Inside a robot cell, an upright divides the glazing between the working space and a narrow side bay. It stands on a 20 mm table, which offers a 9 mm hole on the upright's axis, countersunk from below, and it ends under a roof rail 970 mm above the table. Pane edges come within 22 mm of its axis on two opposite sides, and a partition meets a third side. All three hang on bought clips that lock behind the 4.5 mm lips of an 8 mm groove, in the middle of each face, at heights from 88 to 888 mm. The panes and a hand-held control put less than 10 kg on it. The cell stands indoors, and 40 uprights are needed a year.

The clips decide this part. They need an 8 mm groove with 4.5 mm lips on three faces, and the standard 40 × 40 mm profile in 6063-T6 has one on all four. It also leaves 2 mm to the panes on each side. With under 10 kg to carry, strength does not matter, so I take the stock section and spend work only on its ends.

The post is sawn to 970 mm. Its 6.8 mm core is already the right size for an M8 thread, so the foot is tapped 22 mm deep without drilling. A countersunk M8 × 40 passes the 20 mm table and engages 20 mm. The top stays plain: angle brackets in the side grooves tie it to the roof rail, which saves a second tapping. The grooves run the full length, so clips can be set at any height and a later bracket needs no new hole.

The part in FreeCAD (millimetres):

```python
"""Bay post."""

import math
import FreeCAD as App
import Part
from FreeCAD import Vector

POST = 40
SLOT, LIP, SLOT_DEPTH, CORE = 8, 4.5, 12.2, 6.8
TABLE_Z = 812
ROOF_Z = 1782  # underside of the roof rails
CORE_THREAD = 22


def polar(r, angle):
    return r * math.cos(math.radians(angle)), r * math.sin(math.radians(angle))


def profile_lines():
    """Outline and voids of the T-slot profile."""
    half = POST / 2
    groove = [(6.1, half), (6.1, half - 0.8), (SLOT / 2, half - 0.8), (SLOT / 2, half - LIP), (10, half - LIP), (10, 12.5), (5.3, half - SLOT_DEPTH)]
    corner = [(half - 4 + x, half - 4 + y) for x, y in (polar(4, a) for a in (0, 22.5, 45, 67.5, 90))]
    quarter = corner + groove + [(-x, y) for x, y in groove[::-1]]
    turned = lambda points, k: [((x, y), (-y, x), (-x, -y), (y, -x))[k] for x, y in points]
    void = [(12.5, 14), (14, 12.5), (18, 12.5), (18, 16.6), (16.6, 18), (12.5, 18)]
    return [p for k in range(4) for p in turned(quarter, k)], [turned(void, k) for k in range(4)]


def upward(points, amount):
    corners = [Vector(x, y, 0) for x, y in points]
    return Part.Face(Part.makePolygon(corners + corners[:1])).extrude(Vector(0, 0, amount))


BAY_POST_L = ROOF_Z - TABLE_Z

rim, voids = profile_lines()
post = upward(rim, BAY_POST_L)
for void in voids:
    post = post.cut(upward(void, BAY_POST_L))
post = post.cut(Part.makeCylinder(CORE / 2, BAY_POST_L))
post = post.cut(Part.makeCylinder(8 / 2, CORE_THREAD))

result = post
Part.show(result)
```
